Depths are measured down from the motor's flange face.
- Takes a robot's waist drive from the motor to a wheel: module 2, 80 teeth, 20°, 16 mm wide, at 130 to 146 mm, with its axis 100 mm away.
- Motor shaft: 22 × 55 mm, 6 mm key at 11 to 36 mm, M6 thread in its end. The motor's spigot is 5 mm high.
- Ball bearing 50 × 65 × 7 at 26 to 33 mm; its outer ring slides in the housing.
- Lip seal for a 48 mm shaft at 37 to 45 mm, grease below it. The motor goes in with pinion and bearing already fitted, so the teeth pass through the seal.
- The gear room is 58 mm across and ends at 149 mm.
- 9.4 N m at peak, 2,820 rpm, both directions.
- 400 a year.

A wheel of 80 teeth at 100 mm leaves 20 teeth for the pinion. Their tip diameter is 44 mm, so they slip through the 48 mm seal. The teeth are 18 mm wide and overlap the wheel by 1 mm at each side. Peak tooth force is 9.4/0.020 = 470 N, which bends the root by about 470/(16 × 2 × 0.32) = 46 MPa.

Gear, seal track and bearing seat are one piece, 140 mm long, so they run true to each other. It is turned from 16MnCr5, hobbed and case-hardened; then the teeth are honed and the seats ground. The neck behind the teeth is 34 mm, just under their 35 mm root, so the hob runs out freely. A 54 mm shoulder stops the bearing. A free seal lip is 1 to 2 mm tighter than its shaft, so it can be as small as 46 mm. A chamfer of 0.5 mm on the 48 mm seal track would start at 47 mm, and its edge could cut or fold the lip as the pinion goes in. So the track starts with a smooth lead-in of 20° from 44 mm, 5.5 mm long.

The motor shaft enters a keyed 22 mm bore and stops on a 30 mm web. An M6 screw, put in through an 11 mm bore from the tooth end, pulls the two together. The web keeps a broach from passing through, so the keyway is slotted from the motor's end. If it ended blind, 18 mm short of the web, the tool would have no room to run out. So the bore has a groove 5 mm wide, at 37 to 42 mm, just past the end of the key. It is 29 mm across, and the keyway's corners reach 28.2 mm, so the tool comes free in it.

The model, in build123d:

```python
"""Waist pinion. z = 0 is its tooth end, 147 mm below the motor's flange face, and z points up to the motor."""

import math
from collections import namedtuple
from build123d import *

Cut = namedtuple("Cut", "kind side top depth d points")
Turned = namedtuple("Turned", "outside inside")
Servo = namedtuple("Servo", "frame length flange pilot pilot_h pcd screw shaft shaft_l key end_screw")
Gear = namedtuple("Gear", "module teeth width")
Ring = namedtuple("Ring", "bore od width")


def polar(radius, angle, centre=(0, 0)):
    return (centre[0] + radius * math.cos(math.radians(angle)), centre[1] + radius * math.sin(math.radians(angle)))


def circle_of(pcd, count, first=0, centre=(0, 0)):
    return tuple(polar(pcd / 2, first + 360 * k / count, centre) for k in range(count))


def oblong(u0, u1, v0, v1, radius=0):
    return [(u0, v0, radius), (u1, v0, radius), (u1, v1, radius), (u0, v1, radius)]


def bends(corners):
    """For each corner: its point, its radius, and the ways to the corner before and the corner after."""
    points = [Vector(*c[:2]) for c in corners]
    for k, p in enumerate(points):
        yield p, (*corners[k], 0)[2], (points[k - 1] - p).normalized(), (points[(k + 1) % len(points)] - p).normalized()


def inset(corners, wall):
    """An anticlockwise outline, moved inward all round."""
    moved = []
    for p, radius, back, on in bends(corners):
        sine = on.cross(back).Z
        q = p + (back + on) * (wall / sine)
        moved.append((q.X, q.Y, radius and max(radius - math.copysign(1, sine) * wall, 3)))
    return moved


def sign(side):
    return 1 if side[0] == "+" else -1


def tapped(side, top, size, points, depth=None):
    return Cut("tap", side, top, depth or 2 * size, size, points)


def cleared(side, top, depth, size, points):
    return Cut("drill", side, top, depth, CLEARANCE[size], points)


def sunk(side, top, depth, size, points):
    return Cut("pocket", side, top, depth, COUNTERBORE[size], points)


def journal(d):
    """The middle of the fit k5; the ball bearings on it have the radial play C3."""
    return d + (0.004 if d <= 10 else 0.006)


def push_bore(d):
    """The middle of the fit G6, for a wheel that is pushed on to a journal by hand."""
    return d + 0.012


def hub_bore(d):
    """A hub that is pressed on at the bench: N6."""
    return d - 0.012


PITCH = {3: 0.5, 4: 0.7, 5: 0.8, 6: 1, 8: 1.25, 10: 1.5, 12: 1.75, 16: 1.5}  # M16 is the fine thread of a panel socket
CLEARANCE = {3: 3.4, 4: 4.5, 5: 5.5, 6: 6.6, 8: 9, 10: 11, 12: 13.5, 16: 22}
COUNTERBORE = {3: 6.5, 4: 8, 5: 10, 6: 11, 8: 15, 10: 18, 12: 26}
DRAFT = 1
LEAD_IN = 0.5
EDGE_BREAK, EDGE_ASIDE = 0.5, 1  # the chamfer on a cut edge that a hand meets, and how far the cutter's point runs beside that edge
KEY_W = {8: 2, 10: 2, 17: 2, 25: 3}
WAIST_WHEEL_BOLTS = circle_of(82, 6)
SERVO_130 = Servo(130, 235, 12, 110, 5, 145, 8, 22, 55, 6, 6)
SERVO_60 = Servo(60, 116, 7, 50, 3, 70, 4, 14, 30, 5, 5)
B6803 = Ring(17, 26, 5)
B6805 = Ring(25, 37, 7)
B6810 = Ring(50, 65, 7)
SEAL_48 = Ring(48, 62, 8)
NEEDLES = Ring(8.04, 12, 10)
WAIST_WHEEL, WAIST_PINION, WAIST_WHEEL_Z = Gear(2, 80, 16), Gear(2, 20, 18), 199
WAIST_BEARING_Z = 312
WAIST_PINION_Z = WAIST_WHEEL_Z - 1
PINION_JOURNAL = (journal(B6810.bore), WAIST_BEARING_Z - WAIST_PINION_Z, WAIST_BEARING_Z - WAIST_PINION_Z + B6810.width)
KEY_GROOVE = (29, 105, 110)  # the tool that slots the keyway runs out in it
WAIST_PINION_BLANK = Turned([(44, 0, 18), (34, 18, 40), (SEAL_48.bore, 40, PINION_JOURNAL[1]), PINION_JOURNAL, (54, PINION_JOURNAL[2], 140)],
                            [(11, 0, 62), (6.6, 62, 92), (22, 92, KEY_GROOVE[1]), KEY_GROOVE, (22, KEY_GROOVE[2], 140)])
SEAL_LEAD = [(21, 37.25), (25, 37.25), (25, 48.25)]  # (radius, z) of what is turned off the seal track: it leaves a cone of 20 degrees, from 44 mm at z = 40 to 48 mm at z = 45.5
WAIST_KEYWAY = (108, 140)  # from within the groove
WAIST_WHEEL_BLANK = Turned([(164, 0, 16)], [(66, 0, 16)])
WAIST_WHEEL_CUTS = {
    "fixture holes": Cut("drill", "-Z", 0, 16, 8, circle_of(120, 4, 45)),
    "counterbores": sunk("+Z", 16, 6, 5, WAIST_WHEEL_BOLTS),
    "screw holes": cleared("+Z", 10, 10, 5, WAIST_WHEEL_BOLTS),
}
HOUSING_REAR = -102
WRIST_WHEEL = {joint: Gear(1.25, teeth, 10) for joint, teeth in (("J4", 46), ("J5", 36), ("J6", 41))}  # stepped, so that each pinion passes the wheels behind its own
WRIST_PINION = {joint: Gear(1.25, teeth, 12) for joint, teeth in (("J4", 32), ("J5", 37), ("J6", 33))}
WHEEL_X = {"J4": -56, "J5": -88, "J6": -74}
ROLL_BEARING_X, PINION_HUB_D, PINION_HUB_Z, SET_SCREW_Z = -42, 26, 5, 14
MOTOR_PLATE_X = HOUSING_REAR - 10
TRANSFER = Gear(1.25, 28, 10)
TRANSFER_FLOOR = 618
TRANSFER_X = {"J5": 634, "J6": 620}
TUBE_BEARING_X = 610
IDLER = TRANSFER._replace(width=12.4)
TUBE_REAR_BEARING_X = WHEEL_X["J4"] - 6


def stepped(start, *steps):
    """Steps (diameter, from, to) out of (diameter, to)."""
    return [(d, a, b) for (d, b), a in zip(steps, [start, *(end for _, end in steps)])]


def level(axis, at):
    return {"X": Plane.YZ.offset(at), "Y": Plane.XZ.offset(-at), "Z": Plane.XY.offset(at)}[axis]


def spot(axis, at, point):
    return level(axis, at).from_local_coords(tuple(point[:2]))


def toward(side):
    return Vector(*(sign(side) * (side[1] == axis) for axis in "XYZ"))


def facing(side, at, point=(0, 0), turn=0):
    """A place on a level whose z points to that side."""
    return Location(Plane(spot(side[1], at, point), level(side[1], 0).x_dir, toward(side))) * Rot(0, 0, turn)


def arcs(corners):
    """Start, middle and end of each corner's round."""
    for p, radius, back, on in bends(corners):
        half = math.radians(back.get_angle(on)) / 2
        leg = radius / math.tan(half)
        yield p + back * leg, p + (back + on).normalized() * (radius / math.sin(half) - radius), p + on * leg


def outline(plane, shape, at=(0, 0)):
    """The sketch of a list of corners, or of a diameter."""
    with BuildSketch(plane) as sketch:
        if isinstance(shape, list):
            rounds = list(arcs(shape))
            with BuildLine():
                for k, (start, middle, end) in enumerate(rounds):
                    Line(rounds[k - 1][2], start)
                    if (end - start).length > 0:
                        ThreePointArc(start, middle, end)
            make_face()
        else:
            with Locations(tuple(at[:2])):
                Circle(shape / 2)
    return sketch.sketch


def prism(axis, start, end, shape, at=(0, 0)):
    with BuildPart() as part:
        extrude(outline(level(axis, start), shape, at), end - start, dir=toward("+" + axis))
    return part.part


def drafted(axis, start, end, shape, at=(0, 0), edge=0, angle=DRAFT):
    """A prism that narrows from the parting at start, with a round edge at its end."""
    pull = toward("+" + axis) * math.copysign(1, end - start)
    with BuildPart() as part:
        extrude(outline(level(axis, start), shape, at), abs(end - start), dir=pull)
        walls = [f for f in part.faces() if abs(f.normal_at().dot(pull)) < 0.5]
        draft(walls, Plane(level(axis, start).origin, z_dir=pull), angle)
        if edge:
            fillet(part.faces().sort_by(Axis((0, 0, 0), pull))[-1].edges(), edge)
    return part.part


def spun(axis, corners, at=(0, 0)):
    """An outline of (radius, level) revolved about an axis."""
    place = Plane(facing("+" + axis, 0, at))
    with BuildPart() as part:
        revolve(outline(Plane(place.origin, place.x_dir, -place.y_dir), corners), Axis(place.origin, place.z_dir))
    return part.part


def cutters(cut):
    """The solids that a cut takes away."""
    axis, out = cut.side[1], sign(cut.side)
    top, floor, r = cut.top, cut.top - out * cut.depth, cut.d / 2
    if cut.kind in ("face", "shelf"):
        return [prism(axis, top, floor, cut.points)]
    if cut.kind == "slot":
        a, b = (Vector(*p) for p in cut.points)
        with BuildPart() as slot:
            with BuildSketch(level(axis, top)):
                SlotCenterPoint((a + b) / 2, b, cut.d)
            extrude(amount=cut.depth, dir=-toward(cut.side))
        return [slot.part]
    if cut.kind == "rim" and cut.d:
        return [spun(axis, [(r - EDGE_BREAK, top), (r + EDGE_ASIDE, floor), (r + EDGE_ASIDE + cut.depth, top)], cut.points[0])]
    if cut.kind == "rim":
        with BuildPart() as rim:
            add(prism(axis, top, floor, inset(cut.points, -2 * EDGE_ASIDE)))
            add(drafted(axis, floor, top, inset(cut.points, -EDGE_ASIDE), angle=45), mode=Mode.SUBTRACT)
        return [rim.part]
    if cut.kind == "mouth":
        return [drafted(axis, top, floor, inset(cut.points, -EDGE_BREAK), angle=45)]
    if cut.kind == "edge":
        a, b = (spot(axis, top, p) for p in cut.points)
        with BuildPart() as vee:
            with BuildSketch(Plane(a, toward(cut.side), b - a)):
                RegularPolygon(cut.depth, 4)
            extrude(amount=(b - a).length)
        return [vee.part]
    if cut.kind in ("back", "spigot"):  # the far side of a flange, or the outside of a neck, in to d
        return [spun(axis, oblong(r, r + 18, top, floor), cut.points[0])]
    wall = [(r, top), (r, floor)]
    if cut.kind == "seat":
        wall = [(r + LEAD_IN, top), (r, top - out * LEAD_IN), (r, floor)]
    elif cut.kind == "tap":
        wall += [(tap_drill(cut.d) / 2, floor), (tap_drill(cut.d) / 2, floor - out * 4 * PITCH[cut.d])]
    elif cut.kind == "ream":
        wall += [(r - 0.1, floor), (r - 0.1, floor - out)]
    tool = spun(axis, [(0, top), *wall, (0, wall[-1][1])])
    return [Pos(spot(axis, 0, p)) * tool for p in cut.points]


def machine(cuts):
    add([tool for cut in cuts.values() for tool in cutters(cut)], mode=Mode.SUBTRACT)


def contour(steps, inside=False):
    """(radius, z) along turned steps, with a chamfer on each edge that stands out; a step's fourth size is a larger one at its end."""
    out, points = -1 if inside else 1, []
    for k, (d, start, end, *large) in enumerate(steps):
        r = d / 2
        drops = [out * (d - steps[n][0]) / 2 if 0 <= n < len(steps) else 99 for n in (k - 1, k + 1)]
        broken = [drop > 1.1 and d > 7 for drop in drops]
        first, last = LEAD_IN * broken[0], (large[0] if large else LEAD_IN) * broken[1]
        points += [(r - out * first, start), (r, start + first)] if first else [(r, start)]
        points += [(r, end - last), (r - out * last, end)] if last else [(r, end)]
    return points


def turned(piece):
    outer = contour(piece.outside)
    start, end = outer[0][1], outer[-1][1]
    inner = contour(piece.inside, True) or [(0, start)]
    if inner[-1][1] < end:
        inner += [(0, inner[-1][1])] * bool(piece.inside) + [(0, end)]
    return spun("Z", outer + inner[::-1])


def keyway(bore, width, start, end):
    """A keyway toward +x (DIN 6885); in this pinion it is slotted, and ends in a groove."""
    return prism("Z", start, end, oblong(0, keyway_top(bore, width), -width / 2, width / 2))


def keyway_top(bore, width):
    return bore / 2 + {2: 1, 3: 1.4, 5: 2.3, 6: 2.8}[width]


def tap_drill(size):
    return round(size - PITCH[size] + 0.01, 1)


def backlash(gear):
    """What a tooth is thinned by."""
    return 0.025 * gear.module


def tooth_gaps(gear, start=0):
    """What the hob leaves out of a blank: involute teeth of 20 degrees, the first on +x."""
    pitch_r = gear.module * gear.teeth / 2
    base, root, tip = pitch_r * math.cos(math.radians(20)), pitch_r - 1.25 * gear.module, pitch_r + 1.3 * gear.module
    involute = lambda r: math.degrees(math.tan(math.acos(min(base / r, 1))) - math.acos(min(base / r, 1)))
    half = lambda r: 90 / gear.teeth + math.degrees(backlash(gear) / 2 / pitch_r) - involute(pitch_r) + involute(r)
    radii = (max(base, root), pitch_r, tip)
    with BuildSketch() as gap:
        with BuildLine():
            for s in (1, -1):
                ThreePointArc(*(polar(r, s * half(r)) for r in radii))
                if base > root:
                    Line(polar(root, s * half(root)), polar(base, s * half(base)))
            for r in (root, tip):
                Line(polar(r, half(r)), polar(r, -half(r)))
        make_face()
    with BuildPart() as one:
        extrude(Pos(0, 0, start) * gap.sketch, gear.width, dir=(0, 0, 1))
    return [place * one.part for place in PolarLocations(0, gear.teeth, 180 / gear.teeth).local_locations]


def tip_d(gear):
    return gear.module * (gear.teeth + 2)


Spur = namedtuple("Spur", "gear start blank keyway cuts")


def keyed_wheel(gear, bore, hub=None):
    """A hub (diameter, length) bears on the inner ring of the bearing beside it."""
    steps = stepped(0, (tip_d(gear), gear.width), *([(hub[0], gear.width + hub[1])] if hub else []))
    length, size = steps[-1][2], round(bore)
    return Spur(gear, 0, Turned(steps, [(bore, 0, length)]), (size, KEY_W[size], 0, length), {})


def motor_pinion(joint):
    gear, start = WRIST_PINION[joint], WHEEL_X[joint] - 1 - MOTOR_PLATE_X
    end = start + gear.width
    blank = Turned([(PINION_HUB_D, PINION_HUB_Z, start), (tip_d(gear), start, end)], [(SERVO_60.shaft, PINION_HUB_Z, end)])
    set_screw = tapped("-X", -PINION_HUB_D / 2, 5, [(0, SET_SCREW_Z)], 7)
    return Spur(gear, start, blank, (SERVO_60.shaft, SERVO_60.key, PINION_HUB_Z, end), {"set screw": set_screw})


ROLL_HUBS = (TUBE_REAR_BEARING_X - WHEEL_X["J4"], ROLL_BEARING_X - WHEEL_X["J4"])
ROLL_WHEEL_BLANK = Turned(stepped(ROLL_HUBS[0], (36, 0), (tip_d(WRIST_WHEEL["J4"]), WRIST_WHEEL["J4"].width), (30, ROLL_HUBS[1])),
                          stepped(ROLL_HUBS[0], (push_bore(B6803.od), 0), (hub_bore(B6805.bore), ROLL_HUBS[1])))
SPURS = {
    "waist wheel": Spur(WAIST_WHEEL, 0, WAIST_WHEEL_BLANK, None, WAIST_WHEEL_CUTS),
    "waist pinion": Spur(WAIST_PINION, 0, WAIST_PINION_BLANK, (SERVO_130.shaft, SERVO_130.key, *WAIST_KEYWAY), {}),
    "roll pinion": motor_pinion("J4"),
    "bend pinion": motor_pinion("J5"),
    "twist pinion": motor_pinion("J6"),
    "roll wheel": Spur(WRIST_WHEEL["J4"], 0, ROLL_WHEEL_BLANK, (B6805.bore, KEY_W[B6805.bore], *ROLL_HUBS), {}),
    "bend wheel": keyed_wheel(WRIST_WHEEL["J5"], push_bore(10)),
    "twist wheel": keyed_wheel(WRIST_WHEEL["J6"], push_bore(17), (21, TUBE_REAR_BEARING_X - WHEEL_X["J6"] - WRIST_WHEEL["J6"].width)),
    "tube gear": keyed_wheel(TRANSFER, push_bore(17), (21, TRANSFER_X["J6"] - TUBE_BEARING_X - B6803.width)),
    "shaft gear": keyed_wheel(TRANSFER, hub_bore(10)),
    "stub gear": keyed_wheel(TRANSFER, hub_bore(8), (12, TRANSFER_X["J6"] - TRANSFER_FLOOR)),
    "idler": Spur(IDLER, 0, Turned([(tip_d(IDLER), 0, IDLER.width)], [(hub_bore(NEEDLES.od), 0, IDLER.width)]), None, {}),
}
name = "waist pinion"

gear, start, blank, key, cuts = SPURS[name]
with BuildPart() as part:
    add(turned(blank))
    add(spun("Z", SEAL_LEAD), mode=Mode.SUBTRACT)  # lead-in for the seal's lip
    add(tooth_gaps(gear, start), mode=Mode.SUBTRACT)
    if key:
        add(keyway(*key), mode=Mode.SUBTRACT)
    if cuts:
        machine(cuts)

result = part.part
```
